This is the gripping body of an oval suction cup that lifts oily steel sheet. Datum: the underside of the port's flange, on its axis; x runs lengthwise, depths downward.

The body surrounds a steel plate, 95 x 30 mm with round ends, lying 2 to 5 mm deep. An aluminium port holds it: flange 22 mm, neck 20 mm, foot 18.5 mm reaching 6.2 mm deep, bore 11.8 mm. The plate has 18 mm holes at x ±20.5 and 10 mm holes at x ±39.5. Mould pins with 4 mm tips and 5 mm shoulders locate it at (±32.5, ±7.5).

At 60 kPa (95 at most) it should pull 345 N, resist 324 N sideways when nothing pulls on it, take up 5 mm of height error and not dent 0.7 mm sheet. The landing patch is 75 x 145 mm, with 4 mm placing error each way. Keep within 20 mm depth and leave a 6 mm airway. 4,000 a year.

Drawing oil calls for nitrile rubber, compression moulded round the metal.

345 N at 60 kPa needs 5,750 mm² inside the seal. The patch less the placing error is 67 x 137 mm, and the lip spreads about 3 mm a side, so the free cup can be 131 x 61 mm at most. It takes all of that.

The lip stands 6 mm below a ribbed tread, which covers the height error and supports thin sheet. Grooves 4 mm deep carry oil to an 8 mm bore. Drains continue them to about 27 mm from the centre line, so a seated sheet cannot cut off the area under the shoulder. Beyond them the lip is smooth.

The ribs reach about 21 mm out, past the deck wall at 18.3 mm, to stop the shoulder folding inward. Even so a cup of 125 x 60 mm with this skirt would pull only 318 to 337 N by my estimate, and miss the 345 N by 8 to 27 N. At 131 x 61 mm the same basis gives 342 to 362 N. The low end is still 3 N short, so the pull needs testing.

Sideways, the cup's whole seated outline, 67 x 137 mm, presses with 493 N at most at 60 kPa, so 324 N asks for a friction of at least 0.66. Rubber on oily steel often gives less than 0.4. The tread has yet to prove that it wipes the sheet dry enough, so this needs testing on oiled sheet before the gripper relies on it.

Rubber runs through the plate's large holes and locks both layers. The pin holes stay blind, with 2.3 mm of rubber between the plate and the groove roofs.

The model, in build123d:

```python
"""Cup. Rubber body, vulcanised round the plate and the port's neck and head.

Z runs up the port's axis from the plane of the free lip; the brief's datum, under the port's flange, is at Z = 17.3.
"""

import math
from build123d import *

CUP_LENGTH = 131  # with the width, all that the landing patch allows once the lip has spread
CUP_WIDTH = 61
CUP_HEIGHT = 17.3
STRAIGHT = CUP_LENGTH - CUP_WIDTH
LIP_R = CUP_WIDTH / 2
DECK_R = 18.3
DECK_EDGE = 0.2
WALL_HEIGHT = 6
WALL_BLEND = 4
STEP_R = 26
STEP_Z = 5.4
STEP_BLEND = 1
LIP_CROWN = 6.5
LIP_EDGE = 1.7
LIP_BLEND = 0.5
STROKE = 6  # from the free lip to the face of the tread
LIP_LAND = 0.5  # flat under the lip's edge
BAND_R = 25  # where the shoulder's underside turns into the lip's
BAND_Z = 3.9
BAND_CROWN = 9
BAND_BLEND = 5
TREAD_R = 21  # the tread's ribs run out to here and brace the shoulder against folding inward
TREAD_BLEND = 5
GROOVE = 2  # drains oil and air from between the ribs
GROOVE_DEPTH = 4
GROOVE_TO = 15.5
RING_R = 6  # the oval groove that joins them
RIB_CORNER = 0.8
SIDE_RIBS = 8  # along each straight side
END_RIBS = 6  # in each round end
SIPE_R = 11  # an oval groove that wipes the oil off, shallow so that the ribs stay whole
SIPE_WIDTH = 1.5
DRAIN_FROM = 14.3  # each groove runs on as a drain, which keeps the vacuum under the shoulder
DRAIN_TO = 26.7  # the smooth sealing band begins here
DRAIN_WIDTH = 1.5
DRAIN_DEPTH = 0.5  # in the shoulder's underside
DRAIN_ROOT = 0.4
AIR_BORE = 8  # through the rubber collar in the port's foot
RIB_PITCH = STRAIGHT / SIDE_RIBS
FAN_ANGLE = 180 / END_RIBS
PIN_ROWS = 15
PIN_D = 6
PIN_SEAT_D = 5  # the ring of bare plate that the pin's shoulder bears on
PIN_LEDGE = 0.4
PIN_HOLE_D = 4  # in the plate; the pin's tip is drawn filling it
COVER = 2  # rubber over the plate
PLATE_T = 3  # bears the rated pull at under 0.6 of yield
PLATE_WIDTH = 30
PLATE_STRAIGHT = 65  # between the centres of its round ends; the pins stand level with them
SEAT_D = 16  # the hole for the port's spigot
NOTCHES = 16  # round that hole; the spigot is spread into them, which keys it without play
NOTCH_D = 2
NOTCH_DEPTH = 0.6
WINDOW_D = 18  # rubber flows through and ties the deck's two layers together
WINDOW_X = 20.5
ANCHOR_D = 10  # the same at the plate's ends
ANCHOR_X = 39.5
NOTCH_R = SEAT_D / 2 + NOTCH_DEPTH - NOTCH_D / 2
NOTCH_ANGLE = 360 / NOTCHES
PLATE_Z = CUP_HEIGHT - COVER - PLATE_T
PORT_HEIGHT = 14.2
HEX_AF = 17
HEX_CHAMFER_ANGLE = 30
FLANGE_D = 22
FLANGE_T = 2
FLANGE_CHAMFER = 0.4
THREAD_D = 13.157  # ISO 228-1 G1/4, 19 threads an inch
THREAD_PITCH = 1.337
TAP_DRILL = 11.8
MOUTH_D = 13.6
THREAD_DEPTH = 12.5  # of full thread: a 12 mm G1/4 stud to ISO 1179 seats on the sealing face
TAP_LEAD = 2 * THREAD_PITCH  # the longest of a form E bottoming tap
TAP_DEPTH = round(THREAD_DEPTH + TAP_LEAD, 1)  # to the tap's tip
DRILL_DEPTH = TAP_DEPTH + 1.5 * THREAD_PITCH
DRILL_POINT = 140
NECK_D = 20  # seats on the plate and covers its notches
SPIGOT_D = SEAT_D - 0.2  # as turned
SPIGOT_BORE = 10.5  # as drilled; a drift opens it to the tap drill's size and so spreads the spigot
SPIGOT_LEAD = 0.4
HEAD_D = 18.5  # the spigot's rim as swaged over the plate
HEAD_T = 1.2
HEAD_ROUND = 0.6
HEX_R = HEX_AF / 2 / math.cos(math.radians(30))
HEAD_SEAT = -COVER - PLATE_T
PINS = [(sx * PLATE_STRAIGHT / 2, sy * PIN_ROWS / 2) for sx in (-1, 1) for sy in (-1, 1)]
WINDOWS = [(sx * WINDOW_X, 0) for sx in (-1, 1)]
ANCHORS = [(sx * ANCHOR_X, 0) for sx in (-1, 1)]


def corner(sketch, r, z):
    """The vertex of a sketch in work that lies at (r, z)."""
    return sketch.vertices().sort_by_distance((r, z, 0))[0]


def make_plate():
    """Steel plate that stiffens the deck and leads the load to the port."""
    with BuildPart() as plate:
        with BuildSketch():
            SlotCenterToCenter(PLATE_STRAIGHT, PLATE_WIDTH)
        extrude(amount=PLATE_T)
        Hole(SEAT_D / 2)
        with PolarLocations(NOTCH_R, NOTCHES, NOTCH_ANGLE / 2):
            Hole(NOTCH_D / 2)
        with Locations(*PINS):
            Hole(PIN_HOLE_D / 2)
        with Locations(*WINDOWS):
            Hole(WINDOW_D / 2)
        with Locations(*ANCHORS):
            Hole(ANCHOR_D / 2)
    return plate.part


def make_port(rim_length=0):
    """Flanged hexagonal port as swaged; with rim_length, its blank, whose plain spigot stands so far past the plate."""
    corner_drop = (HEX_R - HEX_AF / 2) * math.tan(math.radians(HEX_CHAMFER_ANGLE))
    thread_end = PORT_HEIGHT - THREAD_DEPTH
    drill_end = PORT_HEIGHT - DRILL_DEPTH
    cone = (TAP_DRILL - SPIGOT_BORE) / 2 / math.tan(math.radians(DRILL_POINT / 2))
    with BuildPart() as port:
        # Flange
        with BuildSketch():
            Circle(FLANGE_D / 2)
        extrude(amount=FLANGE_T)
        chamfer(port.edges().sort_by(Axis.Z)[-1], FLANGE_CHAMFER)
        # Hexagon for a 17 mm spanner, its corners chamfered down from the sealing face
        with BuildSketch(Plane.XY.offset(FLANGE_T)):
            RegularPolygon(HEX_R, 6)
        extrude(amount=PORT_HEIGHT - FLANGE_T)
        with BuildSketch(Plane.XZ):
            with Locations((HEX_AF / 2, PORT_HEIGHT)):
                reach = 2 * HEX_R - HEX_AF
                Polygon((0, 0), (reach, -2 * corner_drop), (reach, 0), align=None)
        revolve(axis=Axis.Z, mode=Mode.SUBTRACT)
        # Neck
        with BuildSketch():
            Circle(NECK_D / 2)
        extrude(amount=-COVER)
        # Spigot
        with BuildSketch(Plane.XY.offset(-COVER)):
            Circle((SPIGOT_D if rim_length else SEAT_D) / 2)
        extrude(amount=-PLATE_T - rim_length)
        if rim_length:
            chamfer(port.edges().sort_by(Axis.Z)[0], SPIGOT_LEAD)
        else:
            # Splines, raised in the plate's notches as far up as the drift moves metal, and the head
            with BuildSketch(Plane.XY.offset(HEAD_SEAT)):
                with PolarLocations(NOTCH_R, NOTCHES, NOTCH_ANGLE / 2):
                    Circle(NOTCH_D / 2)
            extrude(amount=drill_end - HEAD_SEAT)
            with BuildSketch(Plane.XY.offset(HEAD_SEAT)):
                Circle(HEAD_D / 2)
            extrude(amount=-HEAD_T)
            fillet(port.edges().sort_by(Axis.Z)[0], HEAD_ROUND)
        # Countersunk G1/4 thread, its run-out, and the bore right through
        with BuildSketch(Plane.XZ):
            Polygon(
                (0, drill_end - cone),
                (SPIGOT_BORE / 2, drill_end - cone),
                (TAP_DRILL / 2, drill_end),
                (TAP_DRILL / 2, PORT_HEIGHT - TAP_DEPTH),
                (THREAD_D / 2, thread_end),
                (THREAD_D / 2, PORT_HEIGHT - (MOUTH_D - THREAD_D) / 2),
                (MOUTH_D / 2, PORT_HEIGHT),
                (0, PORT_HEIGHT),
                align=None,
            )
        revolve(axis=Axis.Z, mode=Mode.SUBTRACT)
        Hole((SPIGOT_BORE if rim_length else TAP_DRILL) / 2)
    return port.part


def cup_section():
    """Half of the cup's cross-section: deck, wall, shoulder, step, lip and tread."""
    wall_foot = (DECK_R, CUP_HEIGHT - WALL_HEIGHT)
    with BuildSketch(Plane.YZ.offset(STRAIGHT / 2)) as section:
        with BuildLine():
            Polyline((BAND_R, BAND_Z), (TREAD_R, STROKE), (0, STROKE), (0, CUP_HEIGHT),
                     (DECK_R, CUP_HEIGHT), wall_foot, (STEP_R, STEP_Z))
            RadiusArc((STEP_R, STEP_Z), (LIP_R, LIP_EDGE), LIP_CROWN)
            Polyline((LIP_R, LIP_EDGE), (LIP_R, 0), (LIP_R - LIP_LAND, 0))
            RadiusArc((BAND_R, BAND_Z), (LIP_R - LIP_LAND, 0), BAND_CROWN)
        make_face()
        fillet(corner(section, DECK_R, CUP_HEIGHT), DECK_EDGE)
        fillet(corner(section, *wall_foot), WALL_BLEND)
        fillet(corner(section, STEP_R, STEP_Z), STEP_BLEND)
        fillet(corner(section, LIP_R, LIP_EDGE), LIP_BLEND)
        fillet(corner(section, BAND_R, BAND_Z), BAND_BLEND)
        fillet(corner(section, TREAD_R, STROKE), TREAD_BLEND)
        with Locations((SIPE_R, STROKE)):
            Circle(SIPE_WIDTH / 2, mode=Mode.SUBTRACT)
    return section.sketch


def grooves():
    """Plan of the deep grooves that part the tread into ribs; all of them lead to the bore."""
    with BuildSketch(Plane.XY.offset(STROKE)) as plan:
        SlotCenterToCenter(STRAIGHT, 2 * RING_R + GROOVE)
        SlotCenterToCenter(STRAIGHT, 2 * RING_R - GROOVE, mode=Mode.SUBTRACT)
        Rectangle(STRAIGHT + 2 * RING_R, GROOVE)
        with GridLocations(RIB_PITCH, 0, SIDE_RIBS + 1, 1):
            Rectangle(GROOVE, 2 * GROOVE_TO)
        for end in (1, -1):
            with Locations((end * STRAIGHT / 2, 0)):
                with PolarLocations(RING_R, END_RIBS - 1, FAN_ANGLE - end * 90, 180 - FAN_ANGLE):
                    Rectangle(GROOVE_TO - RING_R, GROOVE, align=(Align.MIN, Align.CENTER))
        # Open well round the bore
        Rectangle(2 * RIB_PITCH, 2 * RING_R)
        fillet(plan.vertices(), RIB_CORNER)
    return plan.sketch


def drain():
    """The room of one drain, from a groove's end down the underside of the shoulder, running toward +X."""
    slope = math.atan2(STROKE - BAND_Z, BAND_R - TREAD_R)
    middle = (DRAIN_FROM + DRAIN_TO) / 2
    underside = Plane(origin=(middle, 0, STROKE + (TREAD_R - middle) * math.tan(slope)),
                      x_dir=(math.cos(slope), 0, -math.sin(slope)), z_dir=(math.sin(slope), 0, math.cos(slope)))
    with BuildPart() as room:
        with BuildSketch(underside.offset(DRAIN_DEPTH)):
            SlotOverall((DRAIN_TO - DRAIN_FROM) / math.cos(slope), DRAIN_WIDTH)
        extrude(amount=-GROOVE_DEPTH - DRAIN_DEPTH)
        fillet(room.faces().sort_by(Axis(underside.origin, underside.z_dir))[-1].edges(), DRAIN_ROOT)
    return room.part


def cup_skin():
    """The rubber's outside, with the insert's room and the air bore still filled."""
    section, plan, room = cup_section(), grooves(), drain()
    with BuildPart() as skin:
        # One straight side and one round end, then the same turned half round
        extrude(section, amount=STRAIGHT, dir=(-1, 0, 0))
        revolve(section, axis=Axis((STRAIGHT / 2, 0, 0), (0, 0, -1)), revolution_arc=180)
        add(skin.part.rotate(Axis.Z, 180))
        # Grooves and their drains
        extrude(plan, amount=GROOVE_DEPTH, dir=(0, 0, 1), mode=Mode.SUBTRACT)
        for end in (1, -1):
            with GridLocations(RIB_PITCH, 0, SIDE_RIBS + 1, 1):
                add(room, rotation=(0, 0, end * 90), mode=Mode.SUBTRACT)
            with Locations((end * STRAIGHT / 2, 0)):
                with PolarLocations(0, END_RIBS - 1, FAN_ANGLE - end * 90, 180 - FAN_ANGLE):
                    add(room, mode=Mode.SUBTRACT)
        # Pin holes; the rubber under the plate keeps them shut to the vacuum
        with Locations(*[(x, y, CUP_HEIGHT) for x, y in PINS]):
            CounterBoreHole(PIN_HOLE_D / 2, PIN_D / 2, COVER - PIN_LEDGE, COVER + PLATE_T)
            Hole(PIN_SEAT_D / 2, COVER)
    return skin.part


skin, plate, port = cup_skin(), make_plate(), make_port()
with BuildPart() as cup:
    add(skin)
    with Locations((0, 0, PLATE_Z)):
        add(plate, mode=Mode.SUBTRACT)
    with Locations((0, 0, CUP_HEIGHT)):
        add(port, mode=Mode.SUBTRACT)
    # The neck and the head shut the swaged joint, and the mould's core pin fills the port above the collar
    with BuildSketch(Plane.XY.offset(PLATE_Z)):
        Circle(HEAD_D / 2)
    extrude(amount=PLATE_T + COVER, mode=Mode.SUBTRACT)
    # The core pin's tip forms the air bore
    Hole(AIR_BORE / 2)

result = cup.part
```
